- Return conductor of one battery circuit on a hoverbike's switch panel.
- Datum: the upper terminal. The lower terminal is 130 mm straight below it; both are brass pillars with M6 threads, their tops level.
- An M3 spacer, 50 mm below the datum, stands on the conductor and gives a relay board its minus supply.
- Contactor bodies stand on both sides, 21 mm apart, with the conductor's line midway.
- Live plus parts come within 13.5 mm of that line.
- Current: 90 A in hover, 180 A at full throttle for short times.
- Dry indoor air with some vibration.
- Forty a year.

Both pillars are level, so a flat strip is enough: copper sheet cut by laser, tumbled and tinned, with no fold.

The 21 mm lane between the contactors sets the width. At 15 mm the strip keeps 3 mm from each body and 6 mm from the plus parts. Its ends are rounded about the 6.6 mm holes, for an overall length of 145 mm.

Thickness then follows from heat. At 2.5 mm the section is 37.5 mm², and 130 mm of it has about 0.06 milliohm. That makes 2 W at 180 A and 0.5 W in the hover, which the open strip and its pillars can shed.

The M3 thread is tapped straight into the strip. It leaves 30 mm² beside it, or 6 A/mm² at full throttle over a few millimetres.

The model, in build123d:

```python
"""Minus link."""

from build123d import *

CLEAR = {2.5: 2.7, 3: 3.4, 4: 4.5, 5: 5.5, 6: 6.6}  # clearance holes
GEAR_Z, LINK_REACH, FUSE_PITCH = 452, 50, 30
INLET_Z, FUSE_Z = GEAR_Z + LINK_REACH, GEAR_Z - LINK_REACH
OUTLET_Z = FUSE_Z - FUSE_PITCH
LINK_W = 15
LUG_T = 2.5


def strip(length, width):
    """The sketch of a flat conductor with an M6 hole at the origin and another one length below it."""
    with BuildSketch() as bar:
        with Locations((0, -length / 2)):
            SlotCenterToCenter(length, width, rotation=90)
        with Locations((0, 0), (0, -length)):
            Circle(CLEAR[6] / 2, mode=Mode.SUBTRACT)
    return bar.sketch


with BuildPart() as link:
    extrude(strip(INLET_Z - OUTLET_Z, LINK_W), LUG_T)
    with Locations((0, -LINK_REACH)):
        Hole(3 / 2)

result = link.part
```
